This gear takes the drive round a right angle and into the reducer of a robot's wrist. Datum: the crossing point of the two gear axes, measured along its own axis.

- Partner: 25 straight mitre teeth, module 4.
- Reducer input: a sleeve with a 25 mm bore and a keyway, whose face is at 81 mm. It is open for 43 mm.
- Parallel key 8 x 7 x 32 mm. Shim rings, 25 x 35 mm and 1 mm in all, lie against the sleeve's face and set the mesh.
- No other bearing: the sleeve alone carries the gear.
- Torque 105 N m held, 159 N m peak, at 1280 rpm in grease.
- The surrounding bore is 118 mm.
- 150 a year.

The reducer's sleeve is the only support, so gear and shank are one solid piece. A separate gear on a stub shaft would add a joint just where bending is highest.

The teeth match the partner: 25, straight, module 4. At peak torque they push with 159 / 0.045 = 3.5 kN, about 36 mm ahead of the sleeve. That bends the 25 mm shank with 127 N m, or 83 MPa, which case-hardened 16MnCr5 bears easily.

A 45 mm hub runs back from the teeth to 80 mm and gives the 35 mm shims a shoulder from 26.4 mm out to their rim. The shank goes 40 mm into the sleeve and is ground 0.04 mm over size for a press fit. The key is sunk 4 mm; in the sleeve it presses with about 177 MPa at peak.

Without a relief, hub and shank would meet in a sharp corner. The grinding wheel could not reach into it, and the shims would ride on the radius that is left. So the shank has a relief against the hub, 2 mm wide and 0.4 mm deep with 0.4 mm radii. The shims lie loose over it and can drop by 0.4 mm, so it also reaches 0.5 mm into the hub's face, where its radius is out of their way. The press fit starts 1 mm inside the sleeve. The bending stress in the relief is about 91 MPa, and the small radius beside the hub raises it about threefold, to some 270 MPa at peak torque. The shank turns under this load, and case-hardened 16MnCr5 bears about 400 MPa so, which is enough.

The piece is turned, its teeth and keyway are milled, then it is case-hardened with the keyway masked, and ground on the seat.

CAD program (CadQuery, mm):

```python
"""Bend mitre gear."""

from math import acos, cos, degrees, pi, radians, sin, sqrt, tan
import cadquery as cq

LEAD_IN = 0.8
TIGHT = 0.04  # press fits
PRESSURE_ANGLE = 20
MITRE_MODULE, MITRE_BACKLASH = 4, 0.1
TEETH, FRONT, BACK = 25, 38, 60
KEY_WIDTH, KEY_LENGTH, KEY_SUNK = 8, 32, 4
SHANK_SHIM = 1
HUB_D = 45
SHANK_D = 25
SHANK_LENGTH = 40
RELIEF_R = 0.4
BEND_SHANK = 137 + 23 - 79  # where it enters its reducer


def polar(r, angle):
    return r * cos(radians(angle)), r * sin(radians(angle))


def flank(teeth, module, r, backlash):
    """Half the angle that an involute tooth takes up at that radius, in degrees."""
    pitch, alpha = module * teeth / 2, radians(PRESSURE_ANGLE)
    roll = acos(min(1, pitch * cos(alpha) / r))
    return degrees((pi * module / 2 - backlash) / (2 * pitch) + tan(alpha) - alpha - tan(roll) + roll)


def mitre_gap():
    """One flank of a mitre gear's gap at the heel, from root to tip; the apex is the origin and the gap lies on +x."""
    cone, virtual = MITRE_MODULE * TEETH / sqrt(2), TEETH * sqrt(2)
    points = []
    for h in (MITRE_MODULE * k for k in (-1.25, -0.6, -0.2, 0.2, 0.6, 1.2)):
        angle = (180 / virtual - flank(virtual, MITRE_MODULE, cone + h, MITRE_BACKLASH)) * sqrt(2)
        points.append(cq.Vector(*polar((cone + h) / sqrt(2), angle), (cone - h) / sqrt(2)))
    return points


pitch, rise = MITRE_MODULE * TEETH / 2, MITRE_MODULE / sqrt(2)
r = (SHANK_D + TIGHT) / 2
shoulder, end = BEND_SHANK - SHANK_SHIM, BEND_SHANK + SHANK_LENGTH
bend = RELIEF_R * tan(radians(22.5))  # from a 45 degree corner to the ends of its arc
slant = bend / sqrt(2)

# Blank, hub and shank
# The relief's radius lies behind the shoulder's face, clear of the shims
gear = (
    cq.Workplane("XZ")
    .moveTo(0, FRONT)
    .lineTo(FRONT * (pitch + rise) / (pitch - rise), FRONT)
    .lineTo(pitch + rise, pitch - rise)
    .lineTo(pitch + rise, pitch - rise + 1)
    .lineTo(2 * pitch + 1 - BACK, BACK)
    .lineTo(HUB_D / 2, BACK)
    .lineTo(HUB_D / 2, shoulder - LEAD_IN)
    .lineTo(HUB_D / 2 - LEAD_IN, shoulder)
    .lineTo(r + 0.7, shoulder)
    .lineTo(r + 0.2 + slant, shoulder - 0.5 + slant)
    .tangentArcPoint((r + 0.2 - bend, shoulder - 0.5), relative=False)
    .lineTo(r - 0.4 + RELIEF_R, shoulder - 0.5)
    .tangentArcPoint((r - 0.4, shoulder - 0.5 + RELIEF_R), relative=False)
    .lineTo(r - 0.4, shoulder + 1.6 - bend)
    .tangentArcPoint((r - 0.4 + slant, shoulder + 1.6 + slant), relative=False)
    .lineTo(r, shoulder + 2)
    .lineTo(r, end - LEAD_IN)
    .lineTo(r - LEAD_IN, end)
    .lineTo(0, end)
    .close()
    .revolve(360, (0, 0), (0, 1))
)

# Teeth
side = mitre_gap()
heel = [*side, *(cq.Vector(p.x, -p.y, p.z) for p in side[::-1])]
gap = cq.Solid.makeLoft([cq.Wire.makePolygon([p * share for p in heel], close=True) for share in (0.6, 1.06)], True)
gaps = [gap.moved(cq.Location((0, 0, 0), (0, 0, 1), 360 * k / TEETH)) for k in range(TEETH)]
gear = gear.cut(cq.Workplane("XY").newObject(gaps))

# Keyway
keyway = (
    cq.Workplane("YZ", origin=(SHANK_D / 2 - KEY_SUNK, 0, BEND_SHANK + SHANK_LENGTH / 2))
    .slot2D(KEY_LENGTH, KEY_WIDTH, 90)
    .extrude(KEY_SUNK + 0.5)
)

result = gear.cut(keyway)
```
